Each drive wheel of our robot vacuum cleaner overhangs a plastic gear case. Design the shaft that joins the last gear to the wheel.

Positions run along the axis from the case's outer face, on the wheel's side, positive into the case:
- wheel hub: plastic, bore 4.36 mm, gripping from −14.25 to −6; tyre's middle at −8.5
- first bronze bush: bore 5.05 mm, 0 to 4; the case's boss round it ends at 5
- plastic gear: bore 4.96 mm under its teeth and at least 5.04 mm in its hub, pressed on from the far end; its hub must come to rest at 6.4, and its teeth lie from 9.6 to 14.2
- second bush: bore 5.05 mm, 14.7 to 18.7
- neighbouring gear, which drives the last one: its teeth pass 3.97 mm from the shaft's axis, from 5.8 to 9.1

The wheel turns at 80 rpm, with up to 0.45 N m in a stall. It carries 18 N. Household dust is about, but no water. The robot has two of these, so 600,000 are needed a year.

At 600,000 a year, a stepped pin with a collar is a natural cold-headed part: wire is upset to shape with no chips. I use C10C steel, zinc plated.

The shaft is 5 mm in the bushes and gear, and 4.4 mm in the hub. A 7.4 mm collar from 5.2 to 6.4 stops the gear where it belongs, and runs 0.2 mm clear of the case's boss. Its rim passes 0.27 mm from the neighbouring gear's teeth, so it can't grow much.

Smooth steel pressed into plastic could slip at 0.45 N m, so the shaft is knurled under the hub and under the gear. The bush seats stay smooth.

The 4.4 mm neck ends 7.5 mm from the tyre's middle. Bending there is 18 × 7.5 = 135 N mm, or 16 MPa. The stall torque adds 27 MPa of shear. Both are low for steel, which leaves room for knocks.

It is 32 mm long and ends 0.4 mm inside the second bush. Both ends are chamfered for pressing.

CAD program (CadQuery, mm):

```python
"""Wheel axle. Knurled under the hub and under the gear's teeth; the knurls add 0.15 to the diameter and aren't drawn."""

import cadquery as cq

WALL = 2.0
STACK = 12.7
TYRE_W = 14.5
TYRE_X = 107.5
ARM_X = 116
ARM_DEEP = WALL + STACK
AXLE_D, AXLE_TIP, AXLE_BOSS, AXLE_BUSH = 5, 4.4, 3, (5, 8, 4)  # ISO 2795 bush
AXLE_COLLAR_D, AXLE_COLLAR = 7.4, (AXLE_BOSS + 0.2, AXLE_BOSS + 1.4)


def axle_profile():
    r, tip, start, end = AXLE_D / 2, AXLE_TIP / 2, TYRE_X - TYRE_W / 2 + 2 - ARM_X, ARM_DEEP + AXLE_BUSH[2] - 0.4
    (z0, z1), rim = (WALL + z for z in AXLE_COLLAR), AXLE_COLLAR_D / 2
    collar = [(r, z0), (rim, z0), (rim, z1), (r, z1)]
    return [(0, start), (tip - 0.4, start), (tip, start + 0.6), (tip, -1), (r, -0.4), *collar, (r, end - 0.4), (r - 0.4, end), (0, end)]


result = cq.Workplane("XZ").polyline(axle_profile()).close().revolve(360, (0, 0, 0), (0, 1, 0))
```
